- Output shaft of a robot arm's shoulder gearbox; 12 a year.
- Datum: middle of the worm wheel; + is toward the arm.
- Worm wheel: bore 28 mm, 20 mm wide, 8 mm key; pressed on from the minus side.
- Bearings: two 6005 (25 mm bore, 12 mm wide), inner faces at ±14.
- Lip seal for a 25 mm shaft, from +28 to +34.
- Arm hub: bore 22 mm, from +44 to +90, clamped on, with a 6 × 40 mm key. An M8 screw and cap close its end, and must not press on the hub.
- Angle sensor: reads a magnet in a 10 × 4 mm brass carrier in the shaft's end, from −42. The cover there has a 16 mm hole.
- Torque: 85 Nm, 130 Nm peak.

The smallest loaded section is the hub seat. Counting only the 18.5 mm left beside the keyseat, 130 Nm gives 16 × 130,000 / (π × 18.5³) = 105 MPa in shear. That suits 42CrMo4 and lets the hub stay at 22 mm.

Diameters step down both ways from a 31.5 mm collar between +10 and +14. The wheel is pressed against one side of it and a bearing against the other. The wheel seat is 28.04 mm for a press fit. The step at +44 places the hub. Its 0.5 mm chamfer starts at 24 mm, but the lip of a 25 mm seal needs a lead-in from about 22.5 mm, and could be cut here. A longer chamfer would leave the hub no face to stop on, so the seal goes on over a smooth fitting sleeve, before the hub's key is put in. The sleeve slips onto the hub seat and tapers up to 26 mm. Its last 4 mm are bored 25.1 mm and reach over the step to +40, so the lip touches neither step nor chamfer, and the sleeve stays 6 mm clear of the seal's place. One sleeve serves all shafts.

The arm end stands 0.1 mm proud of the hub, so the cap's screw tightens against steel. The sensor end is 14 mm across, clears the cover's hole, stops 1 mm from the sensor and has a pocket for the magnet.

The shaft is turned in two chuckings. Both keyseats face the same way, which fixes the arm's angle to the wheel.

The model, in CadQuery:

```python
"""Shoulder shaft."""

import cadquery as cq

PITCH = {2.5: 0.45, 3: 0.5, 4: 0.7, 5: 0.8, 6: 1, 8: 1.25, 12: 1.5, 16: 1.5, 24: 1.5}  # from 12 on they are gland threads
LEAD_IN = 0.5
TIGHT = 0.04
JOURNAL = 0.01
DOWEL_FIT = 0.02
BEARINGS = {"6001": (12, 28, 8, 17.1), "6003": (17, 35, 10, 22.8), "6004": (20, 42, 12, 27), "6005": (25, 47, 12, 32), "7201": (12, 32, 10, 18.4),
            "6804": (20, 32, 7, 23.8), "6800": (10, 19, 5, 12.9), "6900": (10, 22, 6, 13.8),
            "F6903": (17, 30, 7, 21.2), "30/6": (6, 17, 9, 9.5)}  # bore, outside, width, inner ring; all are sealed, the 7201 is of angular contact, and the 30/6 has two such rows
BIG_SET = (2, 40, 52, 20, 40)
WHEEL_KEYSEAT = (8, 18, 0, 10)
MAGNET_D, MAGNET_T = 10, 4
WHEEL_BORE = 28
CASE_Y = 16
SHOULDER_BEARING = 14
SENSOR_FACE = 42
HUB_BORE = 22
ARM_Y = -51
SOCKET_HALF = 23


def cylinder(d, z0, z1):
    """A cylinder about z between two levels."""
    return cq.Workplane("XY", origin=(0, 0, z0)).circle(d / 2).extrude(z1 - z0)


def keyseat(width, length, z, floor):
    """A DIN 6885 seat on the +x side of a shaft."""
    return cq.Workplane("YZ", origin=(floor, 0, z)).slot2D(length, width, 90).extrude(10)


SEAL_AT = SHOULDER_BEARING + BEARINGS["6005"][2] + 1
HUB_AT = CASE_Y - ARM_Y - SOCKET_HALF  # the hub's inner face, from the wheel's middle
HUB_KEYSEAT, HUB_CAP_AT = (6, 40, HUB_AT + SOCKET_HALF, 7.5), SOCKET_HALF + 0.1


def make_shoulder_shaft():
    """The step only places the hub; the seal passes it on a fitting sleeve. The end stands proud of the hub, so that the cap's screw bears on steel."""
    half, end = BIG_SET[3] / 2, HUB_AT + SOCKET_HALF + HUB_CAP_AT
    start = 1 - SENSOR_FACE

    # outer corners get the lead-in chamfer
    shaft = (
        cylinder(14, start, -SEAL_AT).edges("<Z").chamfer(LEAD_IN)
        .union(cylinder(25 + JOURNAL, -SEAL_AT, -SHOULDER_BEARING).edges("<Z").chamfer(LEAD_IN))
        .union(cylinder(WHEEL_BORE + TIGHT, -SHOULDER_BEARING, half).edges("<Z").chamfer(LEAD_IN))
        .union(cylinder(31.5, half, SHOULDER_BEARING).edges("<Z or >Z").chamfer(LEAD_IN))
        .union(cylinder(25 + JOURNAL, SHOULDER_BEARING, HUB_AT).edges(">Z").chamfer(LEAD_IN))
        .union(cylinder(HUB_BORE - DOWEL_FIT, HUB_AT, end).edges(">Z").chamfer(LEAD_IN))
    )

    # blind M8 thread; the tap drill goes three pitches further
    m, depth = 8, 14
    shaft = shaft.cut(cylinder(m, end - depth, end))
    shaft = shaft.cut(cylinder(m - PITCH[m], end - depth - 3 * PITCH[m], end))

    shaft = shaft.cut(cylinder(MAGNET_D + 0.1, start, start + MAGNET_T))
    return shaft.cut(keyseat(*WHEEL_KEYSEAT)).cut(keyseat(*HUB_KEYSEAT))


result = make_shoulder_shaft()
```
